Main structure of a 25 g toy quadcopter; 200,000 a year. Millimetres; z from the ground, origin midway between rotors, nose −y.
- Motors: Ø6 × 14 cans at x, y = ±25.5, tops at z 20.4, inserted from below; 0.13 N upward each. Two 0.55 leads run from each to the body and end in a 3.2 × 3.4 × 1.25 plug, already fitted.
- Feet: cap the cans and hook inward at z 12.15, 4.8–5.35 from the shaft.
- Guards: 2.76 wide slots slide up 4.8–5.7 outside each shaft, z 11–14.25, at 36° (front) and 45° (rear) off the cross axis; knocks about 5 N.
- Board: underside z 14.6; screws (−6, −23.6), (6.6, 20).
- Cell: 17 × 32, centred y 1, top z 12.7, plus 1.1 for padding; inserted from below, once its leads are plugged in by hand under the board at y −18.4.
- Cell cover: meets z 9.8; screws (5.7, −23.6), (−6.6, 20).
- Canopy: 38 × 56 rim at z 13.6; Ø3 bosses down to z 11.8 at (±10.4, −21.4), (±11.5, 18.4).
- Ends: 3.8 wide lens at the nose, USB-C socket at the tail, centre z 12.97.
- Switch: on the board; its lever comes out through the canopy's +x flank at y −2.4, from z 15.6 up, in a 3.4 wide notch that is open down to the rim.

Four motor axes have to stay true to each other through constant knocks, so tray, arms and pods are one PA6 injection moulding, drawn vertically.

Each pod grips the can's top in a slightly undersize seat and its middle on three crush ribs. A lip above the can takes the thrust. Six windows open the pod's upper wall.

The arms are channels open below, 3.8 wide and 4 high with 0.8 walls, so the leads press in from underneath and two jaws pinch them. Two ledges inside catch the foot's hook; the slot above them lets the mould form them without a slide, and lets a pin release the foot. Outside the pod, a T-rail with a 2.8 head fits the guard's slot.

A 0.6 thick roof stands over the cell, 0.2 below the board, so a swollen pouch pushes on the frame and not on the electronics. Four posts carry the board, and four shallow cups locate the canopy's bosses.

The part in FreeCAD (millimetres):

```python
"""Frame."""

import math

import FreeCAD as App
import Part
from FreeCAD import Vector

DRAFT = 1
PLAY = 0.2  # a side, between mouldings that only locate each other
ROTOR_SPACING = 51
FRONT_SWEEP, REAR_SWEEP = 36, 45  # of the arms, from the cross axis
MOTOR_D = 6
MOTOR_TOP = 20.4
MOTOR_SEAT_R, SEAT_DRAFT = (MOTOR_D - 0.06) / 2, 0.55  # push fit
CRUSH_RIBS, CRUSH, CRUSH_RIB_R, CRUSH_RIB_LENGTH, CRUSH_RAMP = 3, 0.09, 0.5, 3.4, 0.6  # CRUSH is on the diameter
LEAD_IN = 0.3
KEEL_Z = 7
FLOOR_Z = 9.8
SEAM_Z = 13.6
NOSE_Y, TAIL_Y, WAIST_X = -30.1, 25.6, 10.1
BODY_PLAN = [(3, NOSE_Y), (18.2, -22.4), (19, -16.3), (WAIST_X, -11), (WAIST_X, 6.2), (11.1, 6.5), (18.9, 14), (18.6, 19.4), (6, TAIL_Y)]
FRAME_WALL = 0.8
BODY_EDGE = 0.7  # blend on the canopy's outer edges and the tray's corners
FLOOR_TOP = FLOOR_Z + FRAME_WALL
STEP_X = 12.4  # outside this the rear shoulders' seam rises to the top of the arms
BAY_X, BAY_REAR = 8.9, 18.2
BAY_PLAN = [(7.6, -21.4), (BAY_X, -15), (BAY_X, BAY_REAR)]  # opening for the cell, and for a finger and thumb at its plug
ROOF_Z, ROOF_TOP, ROOF_FRONT, ROOF_REAR, ROOF_HAUNCH, BAY_WALL = 13.8, 14.4, -9, 17.3, 1.3, 0.7  # between the pouch and the board
ARM_Z, ARM_TOP, ARM_WIDTH, ARM_LENGTH, ARM_BEVEL = 11, 15, 3.8, 12.4, 0.8
POD_R, POD_WAIST_Z, POD_TOP, POD_LIP_R = 3.9, 15.6, 21.2, 2
SLEEVE_R = 3.65
COLLAR_Z, WAVE_HALF = 9.6, 1.3  # the seam runs in an S from here on the inner side up to ARM_Z on the outer
WINDOWS, WINDOW_WIDTH, WINDOW_Z = 6, 1.3, 17.8
RAIL_NECK, RAIL_HEAD, RAIL_SHOULDER, RAIL_TOP = 1.6, 2.8, 4.2, 14  # T-rail inside the guard's clip: three widths and its top
RAIL_ROOT, RAIL_X0, RAIL_X1 = 4, 4.85, 5.65
CHANNEL_WIDTH, PLUG_WINDOW = ARM_WIDTH - 2 * FRAME_WALL, 3.8  # the window in the floor passes a motor's plug on edge
LEAD_GRIP_X, LEAD_GRIP_GAP = 8, 1  # jaws in the arm's channel that pinch the pair of leads
LEDGE_X, LEDGE_LENGTH, LEDGE_TOP, LEDGE_GAP = 4.85, 1, 11.9, 0.8  # for the foot's latch; the leads pass the gap one by one
PIP_D = 1
PIP_HEIGHT = 0.2
ARM_PIP_X = 7.4
CANOPY_DRAFT = 3
NOSE_LENS_WIDTH = 3.8
LENS_WALL = 1
LENS_PLAY = 0.15
NOSE_LENS_Y = NOSE_Y + 0.25
BOARD_Z = 14.6
BOARD_THICKNESS = 0.8
BOARD_TOP = BOARD_Z + BOARD_THICKNESS
USB_WIDTH = 8.94
USB_HEIGHT = 3.26
USB_Z = BOARD_Z - USB_HEIGHT / 2
SWITCH_Y = -2.4
SWITCH_TRAVEL = 1.5
LEVER_WIDTH = 1.3
SWITCH_SLOT = LEVER_WIDTH + SWITCH_TRAVEL + 2 * LEAD_IN
PILOT_D, CLEAR_D, COUNTERBORE_D, BOSS_D = 1.1, 1.8, 3.2, 3
SHELL_SCREWS = [(side * x, y) for x, y in ((10.4, -21.4), (11.5, 18.4)) for side in (1, -1)]
POST_FRONT, POST_REAR, REAR_POST_X = -23.6, 20, 6.6
BOARD_SCREWS = [(-6, POST_FRONT), (REAR_POST_X, POST_REAR)]
COVER_SCREWS = [(5.7, POST_FRONT), (-REAR_POST_X, POST_REAR)]
SHELL_BOSS_Z = ARM_Z + FRAME_WALL
ROTORS = [("front left", 1, -1, -FRONT_SWEEP, -1), ("front right", -1, -1, 180 + FRONT_SWEEP, 1), ("rear right", -1, 1, 180 - REAR_SWEEP, -1), ("rear left", 1, 1, REAR_SWEEP, 1)]
PODS = [App.Placement(Vector(sx * ROTOR_SPACING / 2, sy * ROTOR_SPACING / 2, 0), App.Rotation(Vector(0, 0, 1), heading)) for _, sx, sy, heading, _ in ROTORS]


def lean(height, angle=DRAFT):
    return abs(height) * math.tan(math.radians(angle))


def both_sides(half):
    """A whole outline, anticlockwise, from its +x half."""
    return [*half, *[(-x, y) for x, y in reversed(half)]]


def inset(outline, by):
    """An anticlockwise outline moved inward, with mitred corners."""
    moved = []
    for before, corner, after in zip(outline[-1:] + outline[:-1], outline, outline[1:] + outline[:1]):
        a, b = [Vector(q[0] - p[0], q[1] - p[1], 0).normalize() for p, q in ((before, corner), (corner, after))]
        scale = by / (1 + a.dot(b))
        moved.append((corner[0] - scale * (a.y + b.y), corner[1] + scale * (a.x + b.x)))
    return moved


def outline_wire(points):
    """A closed wire through the points."""
    return Part.makePolygon([*points, points[0]])


def plate_xy(outline, z0, z1):
    """A plate between two levels from (x, y) corners."""
    return Part.Face(outline_wire([Vector(x, y, z0) for x, y in outline])).extrude(Vector(0, 0, z1 - z0))


def drafted(outline, z0, z1, angle=DRAFT):
    """The outline at z0, drawn out to z1 and narrowing by the draft angle."""
    wires = [outline_wire([Vector(x, y, z) for x, y in points]) for z, points in ((z0, outline), (z1, inset(outline, lean(z1 - z0, angle))))]
    return Part.makeLoft(wires, True, True)


def turned(profile):
    """A solid of revolution about z from (radius, z) corners."""
    face = Part.Face(outline_wire([Vector(r, 0, z) for r, z in profile]))
    return face.revolve(Vector(0, 0, 0), Vector(0, 0, 1), 360)


def slab(profile, width):
    """A plate about the xz plane from (x, z) corners."""
    face = Part.Face(outline_wire([Vector(x, -width / 2, z) for x, z in profile]))
    return face.extrude(Vector(0, width, 0))


def at_pods(shape):
    """A copy of the shape at each pod."""
    return [shape.transformed(place.toMatrix()) for place in PODS]


def at_points(shape, points):
    """A copy of the shape at each (x, y) point."""
    return [shape.translated(Vector(x, y, 0)) for x, y in points]


def pip(z):
    """A raised dot whose top lies on that level."""
    r = PIP_D / 2
    return turned([(0, z - 3 * PIP_HEIGHT), (r + 0.1, z - 3 * PIP_HEIGHT), (r - 0.1, z), (0, z)])


def wave(up):
    """All that lies above or below the S-shaped seam between a pod and its foot."""
    reach, far = POD_R + 2, POD_TOP + 1 if up else -1
    corners = [(WAVE_HALF, ARM_Z), (reach, ARM_Z), (reach, far), (-reach, far), (-reach, COLLAR_Z), (-WAVE_HALF, COLLAR_Z)]
    points = [Vector(x, -reach, z) for x, z in corners]
    seam = Part.BSplineCurve()
    seam.interpolate(Points=[points[-1], points[0]], InitialTangent=Vector(1, 0, 0), FinalTangent=Vector(1, 0, 0))
    wire = Part.Wire([seam.toShape(), *Part.makePolygon(points).Edges])
    return Part.Face(wire).extrude(Vector(0, 2 * reach, 0))


def arm_bar(half_width, z0, z1, bevel, start, end):
    """A bar along an arm, from start to end inward of the pod's axis, with drafted sides and bevelled top edges."""
    top = half_width - lean(z1 - bevel - z0)
    section = both_sides([(half_width, z0), (top, z1 - bevel), (top - bevel, z1)])
    return Part.Face(outline_wire([Vector(-end, y, z) for y, z in section])).extrude(Vector(end - start, 0, 0))


def rail_plan():
    """The guard's T-rail on a flat shoulder; the clip's lips run in the grooves between shoulder and head."""
    neck, head, shoulder = RAIL_NECK / 2, RAIL_HEAD / 2, RAIL_SHOULDER / 2
    half = [(MOTOR_D / 2 - 0.2, -shoulder), (RAIL_ROOT, -shoulder), (RAIL_ROOT, -neck), (RAIL_X0, -neck), (RAIL_X0, -head), (RAIL_X1, -head)]
    return [*half, *[(x, -y) for x, y in reversed(half)]]


def crush_ribs(z):
    """Ribs round a motor's seat from that level up, with a ramp at each end and none on the leads' side."""
    r, top = CRUSH_RIB_R, z + CRUSH_RIB_LENGTH
    rib = turned([(0, z), (r / 2, z), (r, z + CRUSH_RAMP), (r, top - CRUSH_RAMP), (r / 2, top), (0, top)])
    rib = rib.translated(Vector((MOTOR_D - CRUSH) / 2 + r, 0, 0))
    return [rib.rotated(Vector(0, 0, 0), Vector(0, 0, 1), i * 360 / CRUSH_RIBS) for i in range(CRUSH_RIBS)]


def latch_window():
    """The slot in an arm's top over the ledges for the foot's latch. A pin pushed down it frees the foot."""
    return Part.makeBox(LEDGE_LENGTH, CHANNEL_WIDTH, ARM_TOP - LEDGE_TOP, Vector(-LEDGE_X - LEDGE_LENGTH, -CHANNEL_WIDTH / 2, LEDGE_TOP))


def pod_core():
    """The motor's seat and the channel for the leads under the arm. The sleeve's fingers grip the top of the can, and ribs its middle."""
    top = MOTOR_SEAT_R - 0.01
    mouth = top + lean(MOTOR_TOP - COLLAR_Z - LEAD_IN, SEAT_DRAFT)
    grip = [(LEAD_GRIP_GAP / 2, ARM_TOP), (LEAD_GRIP_GAP / 2, ARM_Z + 0.8), (LEAD_GRIP_GAP / 2 + 0.8, ARM_Z), (ARM_WIDTH / 2, ARM_Z), (ARM_WIDTH / 2, ARM_TOP)]
    ledge = [(LEDGE_GAP / 2, LEDGE_TOP), (LEDGE_GAP / 2, ARM_Z + 0.2), (LEDGE_GAP / 2 + 0.2, ARM_Z), (ARM_WIDTH / 2, ARM_Z), (ARM_WIDTH / 2, LEDGE_TOP)]
    jaws = []
    for x, length, section in ((-LEAD_GRIP_X, FRAME_WALL, grip), (-LEDGE_X, LEDGE_LENGTH, ledge)):
        for side in (1, -1):
            face = Part.Face(outline_wire([Vector(x, side * y, z) for y, z in section]))
            jaws.append(face.extrude(Vector(-length, 0, 0)))
    core = turned([(0, KEEL_Z), (mouth + 0.2, KEEL_Z), (mouth + 0.2, COLLAR_Z), (mouth, COLLAR_Z + LEAD_IN), (top, MOTOR_TOP), (POD_LIP_R, MOTOR_TOP), (POD_LIP_R, POD_TOP), (0, POD_TOP)])
    core = core.fuse([
        arm_bar(CHANNEL_WIDTH / 2 + lean(ARM_Z - KEEL_Z), KEEL_Z, ARM_TOP - FRAME_WALL, 0.4, 0, ARM_LENGTH),
        arm_bar(CHANNEL_WIDTH / 2 + lean(ARM_Z - KEEL_Z), KEEL_Z, ARM_Z, 0.1, ARM_LENGTH, ARM_LENGTH + PLUG_WINDOW),
    ]).removeSplitter()
    return core.cut(crush_ribs(ARM_Z)).cut(jaws)


def pod_windows():
    """The slots between the sleeve's fingers."""
    r, half_angle = MOTOR_SEAT_R - 0.1, math.atan2(WINDOW_WIDTH, 2 * SLEEVE_R)
    x, y = r * math.cos(half_angle), r * math.sin(half_angle)
    sides = Part.makePolygon([Vector(x, -y, WINDOW_Z), Vector(2 * SLEEVE_R, -WINDOW_WIDTH, WINDOW_Z), Vector(2 * SLEEVE_R, WINDOW_WIDTH, WINDOW_Z), Vector(x, y, WINDOW_Z)])
    arc = Part.Arc(Vector(x, y, WINDOW_Z), Vector(r, 0, WINDOW_Z), Vector(x, -y, WINDOW_Z)).toShape()
    window = Part.Face(Part.Wire([*sides.Edges, arc])).extrude(Vector(0, 0, POD_TOP - WINDOW_Z))
    return [window.rotated(Vector(0, 0, 0), Vector(0, 0, 1), i * 360 / WINDOWS) for i in range(WINDOWS)]


def pod():
    """A motor pod with its arm, before it is cored."""
    part = turned([(0, COLLAR_Z), (POD_R - lean(ARM_Z - COLLAR_Z), COLLAR_Z), (POD_R, ARM_Z), (POD_R - 0.08, POD_WAIST_Z - 0.4), (SLEEVE_R + 0.06, POD_WAIST_Z), (SLEEVE_R, POD_TOP - 0.7), (SLEEVE_R - 0.6, POD_TOP), (0, POD_TOP)])
    part = part.cut(wave(up=False)).cut(pod_windows())
    part = part.fuse(plate_xy(rail_plan(), ARM_Z, RAIL_TOP))
    return part.fuse(arm_bar(ARM_WIDTH / 2, ARM_Z, ARM_TOP, ARM_BEVEL, 2, ARM_LENGTH)).removeSplitter()


def rear_steps():
    """Where the frame's wall stands above the seam."""
    return [Part.makeBox(10, TAIL_Y, ARM_TOP - SEAM_Z, Vector(side * (STEP_X + 5) - 5, 0, SEAM_Z)) for side in (1, -1)]


def end_opening(y, width, z0, z1, depth):
    """A notch through the wall at the nose or the tail, from outside to that depth."""
    return Part.makeBox(width, 2 * depth, z1 - z0, Vector(-width / 2, y - depth, z0))


def usb_port(play):
    """The room of the charging socket's shell where it passes the tail, open at the top."""
    half, r, y = USB_WIDTH / 2 + play, USB_HEIGHT / 2 + play, TAIL_Y - 1.3
    flat, slant = half - r, r * math.sqrt(0.5)
    right, left = Vector(half, y, USB_Z), Vector(-half, y, USB_Z)
    low_right, low_left = Vector(flat, y, USB_Z - r), Vector(-flat, y, USB_Z - r)
    wire = Part.Wire([
        *Part.makePolygon([right, Vector(half, y, ARM_TOP), Vector(-half, y, ARM_TOP), left]).Edges,
        Part.Arc(left, Vector(-flat - slant, y, USB_Z - slant), low_left).toShape(),
        Part.LineSegment(low_left, low_right).toShape(),
        Part.Arc(low_right, Vector(flat + slant, y, USB_Z - slant), right).toShape(),
    ])
    return Part.Face(wire).extrude(Vector(0, 2 * 1.3, 0))


def bay_arch(half, end):
    """A bar along the cell's bay, from the roof's front to that end, with the +x half of its section."""
    face = Part.Face(outline_wire([Vector(x, ROOF_FRONT, z) for x, z in both_sides(half)]))
    return face.extrude(Vector(0, end - ROOF_FRONT, 0))


def bay_room():
    """The room for the cell under the roof."""
    side = BAY_X - lean(ROOF_Z - ROOF_HAUNCH - FLOOR_TOP)
    return bay_arch([(BAY_X, FLOOR_Z), (BAY_X, FLOOR_TOP), (side, ROOF_Z - ROOF_HAUNCH), (side - ROOF_HAUNCH, ROOF_Z)], ROOF_REAR)


def shell_screw_hole():
    return turned([(0, FLOOR_Z), (COUNTERBORE_D / 2, FLOOR_Z), (COUNTERBORE_D / 2, ARM_Z), (CLEAR_D / 2, ARM_Z), (CLEAR_D / 2, SHELL_BOSS_Z), (0, SHELL_BOSS_Z)])


def post_hole():
    """A pilot through a board post, with a lead-in at each end."""
    r = PILOT_D / 2
    return turned([(0, FLOOR_Z), (r + 0.2, FLOOR_Z), (r, FLOOR_Z + LEAD_IN), (r, BOARD_Z - LEAD_IN), (r + 0.2, BOARD_Z), (0, BOARD_Z)])


def make_frame():
    """The black tray with its four arms and pods; it carries all else."""
    outline = both_sides(BODY_PLAN)
    room = drafted(inset(outline, FRAME_WALL + lean(ARM_TOP - ARM_Z)), ARM_TOP, FLOOR_TOP)
    arm_root = Part.makeBox(ARM_LENGTH, ARM_WIDTH, ARM_Z - FLOOR_Z - 0.4, Vector(-ARM_LENGTH, -ARM_WIDTH / 2, FLOOR_Z + 0.4))
    root_limit = drafted(inset(outline, FRAME_WALL / 2), FLOOR_Z, SEAM_Z)
    arm_roots = [root.common(root_limit) for root in at_pods(arm_root)]
    above_seam = Part.makeBox(ROTOR_SPACING, 3 * TAIL_Y, ARM_TOP - SEAM_Z + 1, Vector(-ROTOR_SPACING / 2, -1.5 * TAIL_Y, SEAM_Z))
    above_seam = above_seam.cut(rear_steps())

    # tray
    frame = drafted(outline, ARM_Z, ARM_TOP).fuse(drafted(outline, ARM_Z, FLOOR_Z, 3))
    corners = [edge for edge in frame.Edges if edge.BoundBox.ZLength > 1 and abs(abs(edge.CenterOfMass.x) - WAIST_X) > 0.3]
    frame = frame.makeFillet(BODY_EDGE, corners)
    frame = frame.cut(room).cut(above_seam)
    frame = frame.cut(plate_xy(both_sides(BAY_PLAN), FLOOR_Z, FLOOR_TOP))

    # arch over the cell: it takes the pad's push and a crash, and keeps the pouch off the board
    wall = BAY_X + BAY_WALL
    frame = frame.fuse(bay_arch([(wall, FLOOR_TOP), (wall - lean(SEAM_Z - FLOOR_TOP), SEAM_Z), (BAY_X - 0.1, SEAM_Z), (BAY_X - 0.9, ROOF_TOP)], ROOF_REAR))
    frame = frame.cut(bay_room())

    # tongue that shuts the canopy's notch under the switch's lever
    outside, inside = WAIST_X - lean(SEAM_Z - ARM_Z), WAIST_X - FRAME_WALL - 0.1
    tongue = slab([(inside, SEAM_Z), (outside, SEAM_Z), (outside - lean(BOARD_TOP - SEAM_Z, CANOPY_DRAFT), BOARD_TOP), (inside, BOARD_TOP)], SWITCH_SLOT - 2 * LENS_PLAY)
    frame = frame.fuse(tongue.translated(Vector(0, SWITCH_Y, 0)))

    # arms and pods
    frame = frame.fuse(arm_roots)
    frame = frame.fuse(at_pods(pod()))
    frame = frame.cut(at_pods(pod_core()))
    frame = frame.cut(at_pods(latch_window()))
    arm_pip = pip(ARM_TOP + PIP_HEIGHT).translated(Vector(-ARM_PIP_X, 0, 0))
    frame = frame.fuse(at_pods(arm_pip)[1::2])

    # notch for the nose lens with a rib behind it, and a cradle for the charging socket in the tail
    frame = frame.cut(end_opening(NOSE_Y, NOSE_LENS_WIDTH + 2 * LENS_PLAY, FLOOR_TOP, ARM_TOP, 1.2))
    frame = frame.cut(usb_port(LENS_PLAY))
    frame = frame.fuse(Part.makeBox(NOSE_LENS_WIDTH, FRAME_WALL, 1.5, Vector(-NOSE_LENS_WIDTH / 2, NOSE_LENS_Y + 2 * LENS_WALL + LENS_PLAY, FLOOR_TOP)))

    # four posts under the board: two take the board's screws from above, two the cover's from below
    post = turned([(0, FLOOR_TOP), (BOSS_D / 2 + lean(BOARD_Z - FLOOR_TOP), FLOOR_TOP), (BOSS_D / 2, BOARD_Z), (0, BOARD_Z)])
    frame = frame.fuse(at_points(post, BOARD_SCREWS + COVER_SCREWS))
    frame = frame.cut(at_points(post_hole(), BOARD_SCREWS + COVER_SCREWS))

    # four cups that locate the canopy's bosses
    r, rim = BOSS_D / 2 + PLAY, SHELL_BOSS_Z + 0.5
    cup = turned([(0, FLOOR_TOP), (r + 0.75, FLOOR_TOP), (r + 0.7, rim), (r + 0.15, rim), (r, rim - LEAD_IN), (r, SHELL_BOSS_Z), (0, SHELL_BOSS_Z)])
    frame = frame.fuse(at_points(cup, SHELL_SCREWS))
    frame = frame.cut(at_points(shell_screw_hole(), SHELL_SCREWS))
    return frame.removeSplitter()


result = make_frame()
Part.show(result)
```
